Please design the piece that closes the underside of a 0.6 kg racing quadcopter and clamps its four arms against the plate above them. Datum: the craft's centre, x across, y fore and aft.

- Arms: roots 11.2 mm wide, axes 45.75° from x. Each is held by M3 button screws from below at (±15.25, ±15.25) and (±25.7, ±26.0).
- Floor: 8 mm under the arms. Screw heads are 1.65 mm high and must stay clear of it.
- Battery strap: 20 mm wide, 1 mm thick, centred on y = 0. It must slip on without being threaded through, and rises just outside the upper plate's edge at x = ±19.3.
- Loads: each arm root presses down with 35 N near its inner screw. The strap pulls up with 14 N in all.

It lands on wet grass and dust. We need 1,500 a year.

The loads are small and the piece is flat, so it is routed from 2 mm phenolic laminate, which is cheap and doesn't rust. With the screw heads under it, 4.35 mm stays free to the floor.

Four lobes follow the arms. They are 13 mm wide, so they cover the 11.2 mm roots, and run 6 mm past the outer screws. The 35 N lands close to a screw head and hardly bends the plate. Holes are 3.2 mm for M3.

Each side has two fingers pointing at each other, with 8 mm between their tips. The strap goes in sideways through that gap and spreads into a slot 2.2 mm wide and 23 mm long. If a quarter of the 14 N hangs on one fingertip, the finger sees 3.5 × 7.5 / (2.3 × 2² / 6) = 17 MPa, which phenolic bears easily.

A 10 mm hole opens the middle.

The part in build123d (millimetres):

```python
"""X plate. Clamps the arm roots from below; the hooks at its sides take a battery strap."""

from math import cos, radians, sin, tan
from build123d import *

PLATE_T = 2
M3_CLEAR = 3.2
STACK = 30.5 / 2                            # 30.5 mm flight stack pattern, M3
ARM_ANGLE = 45.75
CLAMP_PITCH = 15                            # from the stack screw to the arm's outer screw
X_LOBE_END = 21
X_LOBE_HALF = 6.5
CORNERS = [(-1, 1), (-1, -1), (1, 1), (1, -1)]      # rotors 1 to 4: rear right, front right, rear left, front left


def on_arm(along, across, sx=1, sy=1):
    """A place on an arm, from its stack screw; across is positive away from the craft's middle line."""
    a = radians(ARM_ANGLE)
    return sx * (STACK + along * cos(a) + across * sin(a)), sy * (STACK + along * sin(a) - across * cos(a))


X_VENT_D = 10
X_OUTLINE = [(18.5, 0, 0), (18.5, 11.5, 1.05), (20.7, 11.5, 1.05), (20.7, 4, 1.1), (23, 4, 1.1), (23, 13.6, 10),
             (*on_arm(X_LOBE_END, X_LOBE_HALF), 3), (*on_arm(X_LOBE_END, -X_LOBE_HALF), 3), (*on_arm(-2, -X_LOBE_HALF), 6)]


def shape(corners):
    """A sketch through corners (x, y) or (x, y, radius)."""
    if sum(a[0] * b[1] - b[0] * a[1] for a, b in zip(corners, corners[1:] + corners[:1])) < 0:
        corners = corners[::-1]
    points, bends = [Vector(c[:2]) for c in corners], []
    for k, (p, corner) in enumerate(zip(points, corners)):
        back, on = (points[k - 1] - p).normalized(), (points[(k + 1) % len(points)] - p).normalized()
        r, half = sum(corner[2:]), radians(back.get_angle(on)) / 2
        bends.append((p + back * r / tan(half), p + (back + on).normalized() * (r / sin(half) - r), p + on * r / tan(half)) if r else (p,))
    edges = []
    for bend, following in zip(bends, bends[1:] + bends[:1]):
        edges += [Edge.make_three_point_arc(*bend)] if len(bend) == 3 else []
        edges += [Edge.make_line(bend[-1], following[0])] if (following[0] - bend[-1]).length > 1e-6 else []
    return Sketch([Face(Wire(edges))])


def both_sides(half):
    """The corners of a half outline and their images across x = 0."""
    kept = [c for c in half if c[0] or c[2]]
    return kept + [(-x, y, r) for x, y, r in kept[::-1] if x]


STACK_HOLES = [on_arm(0, 0, *c) for c in CORNERS]
CLAMP_HOLES = [on_arm(CLAMP_PITCH, 0, *c) for c in CORNERS]

quarter = X_OUTLINE[1:]
with BuildPart() as plate:
    with BuildSketch():
        add(shape(both_sides([(x, -y, r) for x, y, r in quarter[::-1]] + quarter)))
        Circle(X_VENT_D / 2, mode=Mode.SUBTRACT)
    extrude(amount=PLATE_T)
    with Locations(*STACK_HOLES, *CLAMP_HOLES):
        Hole(M3_CLEAR / 2)

result = plate.part
```
